A contactor's 110 V DC coil needs an iron path through its middle, which also carries the coil.

Measured from the frame's underside, along the coil's axis:
- The frame is 10 mm thick, with 1,300 mm² of section for flux. An M16 bolt comes through it and reaches 21.5 mm past its underside.
- A 0.2 mm shim and then a pole disc start at 158 mm. The disc's M10 screw reaches 17.3 mm past the shim.
- The coil's sleeve has a 51 mm bore.
- The coil weighs 8 kg, and its centre is 80 mm from the frame. It must stay put in a 5 g knock from any side.
- The air is warm and dusty.
- We need 1,000 a year.

Steady DC flux induces no lasting eddy currents, so the core can be solid. I saw it from 50 mm bright S235 bar, face both ends flat and square to length, tap them and zinc-plate it. Ends left as sawn would add air gaps and tilt the pole disc.

- **Diameter:** 50 mm nearly fills the 51 mm sleeve and gives 1,963 mm². Even round the M16 hole 1,762 mm² remains, more than the frame's 1,300 mm², so the core isn't the narrow point for flux.
- **Length:** 158 mm fills the space between frame and shim.
- **Threads:** M16 is tapped 28 mm deep and M10 22 mm. Both screws clamp before they reach the end of the thread.
- **Knock:** coil and core give (8 + 2.4) kg × 49 m/s² × 0.08 m = 41 Nm at the frame. On a 25 mm radius that asks about 1.6 kN of the M16 bolt, a small part of what it can clamp with.
- **Edges:** a 0.5 mm chamfer at each end.

CAD program (FreeCAD, mm):

```python
"""Core. Its shim end lies on z = 0 and the frame's underside on z = 158."""

import FreeCAD as App
import Part
from FreeCAD import Vector

PITCH = {3: 0.5, 5: 0.8, 6: 1, 8: 1.25, 10: 1.5, 16: 2}  # ISO coarse threads
CORE_D = 50
CORE_L = 158
CORE_TAP, POLE_TAP = 28, 22

core = Part.makeCylinder(CORE_D / 2, CORE_L)
core = core.makeChamfer(0.5, [e for e in core.Edges if isinstance(e.Curve, Part.Circle)])
for end, inward, size, depth in (
    (Vector(0, 0, CORE_L), Vector(0, 0, -1), 16, CORE_TAP),
    (Vector(0, 0, 0), Vector(0, 0, 1), 10, POLE_TAP),
):
    core = core.cut(Part.makeCylinder(size / 2, depth, end, inward))
    core = core.cut(Part.makeCylinder((size - PITCH[size]) / 2, depth + 3 * PITCH[size], end, inward))

result = core
Part.show(result)
```
